The on/off switch of a prosthetic hand sits on a circuit board under a lid, and the wearer needs something to press, 200 a year. Measured up from the top of the switch's 1.6 mm plunger, the lid's underside is at 4.4 mm and its outer face at about 6.1 mm, with a 6.6 mm hole through it over the plunger. The switch moves 0.25 mm and needs 4 N. The piece goes in before the lid, must not fall out, and must not be pressed by a knock against a table edge.

Nothing loads this piece but a fingertip, so a small PA12 print, tumbled smooth, is enough.

It is round, so it can go in at any angle. The 6 mm head has 0.3 mm of room all round in the lid's hole. It is 5.7 mm high and ends about 0.4 mm below the lid's face, where a fingertip reaches it and a flat edge doesn't.

An 8 mm flange, wider than the hole, keeps it in. The flange's top is at 4 mm, which leaves 0.4 mm of play under the lid, so the lid never holds the switch down. Below the flange it narrows to a foot of 2.4 mm, which covers the plunger with 0.4 mm to spare on every side.

The part in build123d (millimetres):

```python
"""Power button. Stands on the board's switch; its flange keeps it in, and its top lies below the lid's, safe from knocks."""

from build123d import *

BUTTON_D = 6
BUTTON_HIGH = 5.7
BUTTON_FLANGE = 4


def turned(*corners):
    """A round piece about z from its half section (radius, z)."""
    with BuildPart() as piece:
        with BuildSketch(Plane.XZ):
            Polygon(*corners, align=None)
        revolve(axis=Axis.Z)
    return piece.part


r = BUTTON_D / 2

result = turned(
    (0, 0), (1.2, 0), (1.2, 2), (r + 1, 3), (r + 1, BUTTON_FLANGE), (r, BUTTON_FLANGE), (r, BUTTON_HIGH - 0.4), (r - 0.4, BUTTON_HIGH),
    (0, BUTTON_HIGH),
)
```
